When a gauge is vented, its pointer swings back and must come to rest near zero. This pin stands in the dial and catches it. The datum is the dial's front face.

- The dial is 0.6 mm aluminium with a 1 mm hole, 15.3 mm from the pointer's axis, where the pointer would show zero.
- The pointer moves between 3.0 and 3.4 mm in front of the dial, and can shift 0.15 mm either way.
- The window's inner face is 6.2 mm in front.
- Behind the dial, 4 mm is free.
- The pin must stay upright and tight under a light tap at every venting, and look neat, since the user sees it.
- 50,000 a year.

A plain 1 mm pin in 0.6 mm sheet would soon lean, so this one has a collar 2.7 mm across that sits on the dial's face. The tail passes through the hole and is staked behind to a 1.6 mm head, which clamps the thin sheet between head and collar.

The pin stands 5 mm high. It reaches 1.6 mm past the pointer's front, so the pointer can't ride over it, and still stays 1.2 mm from the window. The collar is only 1 mm high, so the pointer passes 2 mm above it.

Brass C260 wire is cold headed: the collar is upset in the middle, and no metal is cut away. The collar's edge is rounded to 0.75 mm and the tip to 0.4 mm. Nickel plating gives the visible part a clean finish.

CAD program (CadQuery, mm):

```python
"""Stop pin."""

import cadquery as cq

STAKE_H = 0.3
STAKE_RIM = 0.3
DIAL_T = 0.6
STOP_D = 1
STOP_H = 5
STOP_TIP_R = 0.4
STOP_COLLAR_D, STOP_COLLAR_H, STOP_COLLAR_R = 2.7, 1, 0.75


result = (
    cq.Workplane("XY", origin=(0, 0, -DIAL_T - STAKE_H))
    .circle(STOP_D / 2 + STAKE_RIM)
    .extrude(STAKE_H)
    .faces(">Z")
    .workplane()
    .circle(STOP_D / 2)
    .extrude(DIAL_T)
    .faces(">Z")
    .workplane()
    .circle(STOP_COLLAR_D / 2)
    .extrude(STOP_COLLAR_H)
    .faces(">Z")
    .edges()
    .fillet(STOP_COLLAR_R)
    .faces(">Z")
    .workplane()
    .circle(STOP_D / 2)
    .extrude(STOP_H - STOP_COLLAR_H)
    .faces(">Z")
    .edges()
    .fillet(STOP_TIP_R)
)
```
